- Fresh noodles fall from a cutter through an opening into a basket. This part leads those that fall close to the rear wall at least 15 mm out from it.
- Datum: the wall's front face (x = 0) and the top of the outlet plate (z = 0). The wall is 8 mm stainless steel.
- The opening in the plate runs from x = 6 to 106 mm and is 70 mm wide.
- Noodles fall between x = 4 and 100 mm, near the middle of that width.
- The cutter's lowest edge is at z = 30.5 mm. It slides out forward for washing and must pass freely.
- Load: a few grams of soft dough.
- Food contact; brushed and rinsed daily.
- Yearly need: 100.

The load is negligible, so cleaning and room decide the shape. It is one strip of 1.5 mm stainless 304, laser cut 60 mm wide and bent once. That leaves 5 mm to each side of the 70 mm opening.

An upright leg, 12 mm high, lies on the wall and is welded to it all round, so there are neither screws nor an open gap for dough to lodge in. The seam under the bend can't be reached once the outlet plate is in. The machine's order of assembly has the plate first, so the two must change places. Its top is at 26.5 mm, 4 mm below the cutter, which slides out over it.

From the bend the strip slopes down and forward, 17 mm out over 14 mm of drop. Its lip ends just above the plate, past the opening's rear edge, so noodles can't land on that edge. The slope is only about 40° from level, because the leg takes up 12 of the 26 mm from its top down to the lip. Whether floured noodles always slide off it is to be tested. If they don't, a leg of 8 mm with its top at the same height gives 18 mm of drop, and so about 47°.

The part in CadQuery (millimetres):

```python
"""Outlet guide. Leads the noodles away from the rear wall, into the basket's mouth.

The origin is the noodle machine's: the wall's front face lies at x = 213, the outlet plate's top at z = 341.5, and the middle of the opening's width at y = 200.
"""

import math
import cadquery as cq

chin, recess_x, nip_y = 340, 213, 200
SHEET = 1.5  # thickness of the strip
inside = 1.5  # inside radius of the bend
width = 60

slope = math.atan2(14, 17)  # the lower leg's fall below the horizontal
bend = (recess_x, chin + 16)
tip = (recess_x + 17, chin + 2)
inner_bend = (recess_x + SHEET, bend[1] + SHEET * math.cos(slope) / (1 + math.sin(slope)))
inner_tip = (tip[0] + SHEET * math.sin(slope), tip[1] + SHEET * math.cos(slope))

guide = (
    cq.Workplane("XZ", origin=(0, nip_y + width / 2, 0))
    .polyline([(recess_x, chin + 28), bend, tip, inner_tip, inner_bend, (recess_x + SHEET, chin + 28)])
    .close()
    .extrude(width)
)
guide = guide.edges(cq.selectors.NearestToPointSelector((bend[0], nip_y, bend[1]))).fillet(inside + SHEET)
guide = guide.edges(cq.selectors.NearestToPointSelector((inner_bend[0], nip_y, inner_bend[1]))).fillet(inside)

result = guide
```
